A 6.5 kg motor controller with a stiff metal case hangs under two converging 35 mm arm tubes of 6061. It needs two cross members, and one design must serve both places. Measured from the arm's middle plane, the tubes' axes are 156 mm to each side at the lower place and 134 mm at the upper one. The controller has two M6 threads at each place, 95 mm to each side and 16 mm deep. The case is earthed through these seats. The propeller's blades shake the arm at 60 to 77 Hz in hover and at up to 97 Hz at full speed, and the controller must not resonate with them. It hangs outdoors. We need 40 a year.

Frequency sets the thickness. The worst foot is at the lower place, 61 mm inside its tube. The stiff case keeps the strip from tilting at the foot, and I count the weld as a hinge. A strip of 30 x 8 mm then gives 3 x 69,000 x 1280 / 61³ = 1170 N/mm. With a quarter of the controller, 1.6 kg, that rings at about 135 Hz, above the blades' 97 Hz. At 6 mm thick it would be 88 Hz, on the wrong side.

The strip is laser-cut from 6061 plate, 320 mm long, so it reaches past the tubes' centre lines at both places and can be welded under them. It has two 6.6 mm holes, 190 mm apart. M6 x 20 screws pass 8 mm of strip and keep 12 mm in the thread. Paint is masked off the seat, so that the case is earthed through bare metal.

CAD program (CadQuery, mm):

```python
"""Controller rail."""

import cadquery as cq

CLEAR = {3: 3.4, 4: 4.5, 5: 5.5, 6: 6.6, 8: 9, 10: 11, 12: 13}
CONTROLLER_RAIL = (30, 320, 8)  # stiff enough to ring well above the blades' 97 Hz
CONTROLLER_FEET = (92, 95)
size = CONTROLLER_RAIL
holes = [(0, side * CONTROLLER_FEET[1]) for side in (-1, 1)]
d = CLEAR[6]
radius = 3

plate = (
    cq.Workplane("XY")
    .box(*size, centered=(True, True, False))
    .edges("|Z")
    .fillet(radius)
    .faces(">Z")
    .workplane(origin=(0, 0, size[2]))
    .pushPoints(holes)
    .hole(d)
)

result = plate
```
